A robot's elbow turns on a 12 mm shaft that is pushed through last. Keep everything on it in place. Positions are from the arm's middle plane; the near side is negative.

- Elbow bearings: inner rings with 12 mm bore, inner faces at ±38, centres at ±43. Screwed caps clamp the stack with about 5 kN.
- Forearm plates: 6 mm thick, inner faces at ±30, bores 14.98 mm. Both must be fast to this part.
- A levelling link turns on two 6902 bearings (15 mm bore) from 5 to 19. A separate spacer fills 19 to 30.
- The push rod loads the near plate with up to 3 kN, acting 5 mm inboard of its inner face.
- The forearm is built first, then set between the elbow bearings.
- 200 a year.

Loose spacers would drop out of line while the shaft goes in, so I make one sleeve from bearing to bearing. Its length is 75.92 mm, 0.04 mm short at each end, so the finished forearm slides into place and the caps then close the gap.

The ends are 15 mm in diameter and press into both plates. An 18 mm collar from -30 to 5 stops the near plate on one side and the link's bearings on the other. The bore is reamed to 12 mm for the shaft.

The rod pulls 18 mm from the near bearing's centre, so 3 kN bends sleeve and shaft together with at most 46 N·m, or about 140 MPa where the collar begins. The clamp puts 5 kN on 38 mm² of chamfered end face, 131 MPa. Where the collar begins, the clamp also squeezes the sleeve's 64 mm² with 79 MPa, which makes about 219 MPa with the bending. Annealed 303 stainless typically yields at about 240 MPa, but only about 190 is guaranteed, so it could give way here. The sleeve must be turned from cold-drawn 303 with a yield of at least 300 MPa, which carries both.

The part in CadQuery (millimetres):

```python
"""Long spacer. z runs toward the far side from the near end, which lies at -37.96 from the arm's middle plane."""

import cadquery as cq

LEAD_IN = 0.3
B6902_BORE = 15
GE12_BORE = 12
BALL_W = 10
HOOK_Y = 5
PLATE_T, UPPER_Y, FORE_Y = 6, 42, 30  # the plates' inner faces
SLEEVE_FIT = B6902_BORE
SLEEVE_COLLAR = 18
ELBOW_HALF = UPPER_Y + PLATE_T
ENTRY = 0.04  # each end of a sleeve is this short, so that it slides in between its bearings
ELBOW_SLEEVE_HALF = ELBOW_HALF - BALL_W - ENTRY

collar = (
    cq.Workplane("XY", origin=(0, 0, ELBOW_SLEEVE_HALF - FORE_Y))
    .circle(SLEEVE_COLLAR / 2)
    .extrude(FORE_Y + HOOK_Y)
    .edges("%CIRCLE")
    .chamfer(LEAD_IN)
)

result = (
    cq.Workplane("XY")
    .circle(SLEEVE_FIT / 2)
    .extrude(2 * ELBOW_SLEEVE_HALF)
    .union(collar)
    .faces(">Z")
    .workplane()
    .hole(GE12_BORE)
    .faces("<Z or >Z")
    .edges()
    .chamfer(LEAD_IN)
)
```
